Two lines enter a robot's hollow forearm from behind, and the forearm turns round them by 200° each way, so they need a firm hold just before they go in. Seen from behind the arm and measured from the forearm's axis, a Ø14 cable bundle lies 16 mm to the left and 3 mm up, and a Ø16.5 hose conduit 9 mm to the right and 2 mm up. Both run parallel to the axis. Each sits in a bought clip, 15 mm wide, with one M5 screw; the line's centre is 18 mm below the screw and 9.6 mm off the clip's foot for the bundle, 19.3 and 10.9 mm for the conduit. The place to fix to is the flat rear cover, which has a Ø91 opening in a Ø112 recess, 1 mm deep, and two M5 threads 70 mm to the left, 12 and 30 mm up. The forearm's hollow shaft turns in that opening, and its end lies only 1 mm inside the cover's rear face. Yearly need: 1,200.

Both lines lie close to the axis, one on each side of it, so one upright tongue between them can carry both clips. The piece is 4.76 mm S235, laser cut, bent once by 90°, tapped, tumbled and painted.

A foot of 32 × 14 mm takes the two cover screws outside the opening. From it a stem 16 mm wide crosses toward the axis, narrow enough to leave most of the opening free. It lies flat on the cover, so it clears the end of the turning shaft by 1 mm, and nothing may stand out from its front face there. It then turns backward, with its far face 68 mm from the screw line, 2 mm left of the axis. The bundle's clip goes on the left face and the conduit's on the right, which puts both lines where they are wanted.

The clip screws go into threads in the sheet, six turns of M5. They stand 60 and 40 mm behind the cover: on opposite faces at the same place, their ends would meet. The tongue ends 70 mm from the cover.

The part in FreeCAD (millimetres):

```python
"""Roll bracket.

The origin lies on the cover's rear face, midway between the two cover screws: 70 to the left of the forearm's axis and 21 above it.
Seen from behind the arm, x points down and y to the right; z points backward.
"""

import math
import FreeCAD as App
import Part
from FreeCAD import Vector

X, Y, Z = Vector(1, 0, 0), Vector(0, 1, 0), Vector(0, 0, 1)
CLEARANCE = {3: 3.4, 4: 4.5, 5: 5.5, 6: 6.6, 8: 9, 10: 11, 12: 13.5}  # ISO 273

BRACKET_T = 4.76
CLIP_SCREW = 5
BRACKET_SCREWS = [(-9, 0), (9, 0)]
ROLL_BRACKET_REACH = 68

BEND_K = 0.38  # every bend has an inside radius of one thickness

zone = math.radians(90) * BRACKET_T * (1 + BEND_K)
pivot = Vector(0, ROLL_BRACKET_REACH - 2 * BRACKET_T, 2 * BRACKET_T)
rise = pivot.z - zone / 2  # plus a distance from the bend line in the flat: the height on the flange
top = rise + 66
ROLL_CLIPS_AT = [rise + 56, rise + 36]  # the cable bundle on the left face, the hose conduit on the right


def on_bend(radius, angle):
    """A point of the bend, which starts at the flat at 0 and ends at the flange at 90."""
    a = math.radians(angle)
    return pivot + Vector(-8, radius * math.sin(a), -radius * math.cos(a))


def near(edge, x, y):
    """Whether an edge's middle lies at x and y, on either side of the origin."""
    c = edge.CenterOfMass
    return abs(abs(c.x) - x) < 1e-3 and abs(abs(c.y) - y) < 1e-3


# The bent strip, from its side profile
inner, outer = BRACKET_T, 2 * BRACKET_T
flange_inside = Vector(-8, ROLL_BRACKET_REACH - BRACKET_T, top)
flange_outside = Vector(-8, ROLL_BRACKET_REACH, top)
profile = Part.Wire([
    Part.LineSegment(Vector(-8, 0, 0), on_bend(outer, 0)).toShape(),
    Part.Arc(on_bend(outer, 0), on_bend(outer, 45), on_bend(outer, 90)).toShape(),
    Part.LineSegment(on_bend(outer, 90), flange_outside).toShape(),
    Part.LineSegment(flange_outside, flange_inside).toShape(),
    Part.LineSegment(flange_inside, on_bend(inner, 90)).toShape(),
    Part.Arc(on_bend(inner, 90), on_bend(inner, 45), on_bend(inner, 0)).toShape(),
    Part.LineSegment(on_bend(inner, 0), Vector(-8, 0, BRACKET_T)).toShape(),
    Part.LineSegment(Vector(-8, 0, BRACKET_T), Vector(-8, 0, 0)).toShape(),
])
strip = Part.Face(profile).extrude(X * 16)

# The foot
foot = Part.makeBox(32, 14, BRACKET_T, Vector(-16, -7, 0))
piece = foot.fuse(strip).removeSplitter().Solids[0]

# Rounded corners
piece = piece.makeFillet(2, [e for e in piece.Edges if near(e, 8, 7)])
piece = piece.makeFillet(3, [
    e for e in piece.Edges
    if near(e, 16, 7) or (abs(e.CenterOfMass.z - top) < 1e-3 and abs(abs(e.CenterOfMass.x) - 8) < 1e-3)
])

# Screw holes
holes = [Part.makeCylinder(CLEARANCE[5] / 2, BRACKET_T + 2, Vector(x, y, -1), Z) for x, y in BRACKET_SCREWS]
holes += [
    Part.makeCylinder(CLIP_SCREW / 2, BRACKET_T + 2, Vector(0, ROLL_BRACKET_REACH - BRACKET_T - 1, z), Y)
    for z in ROLL_CLIPS_AT
]

result = piece.cut(holes)
Part.show(result)
```
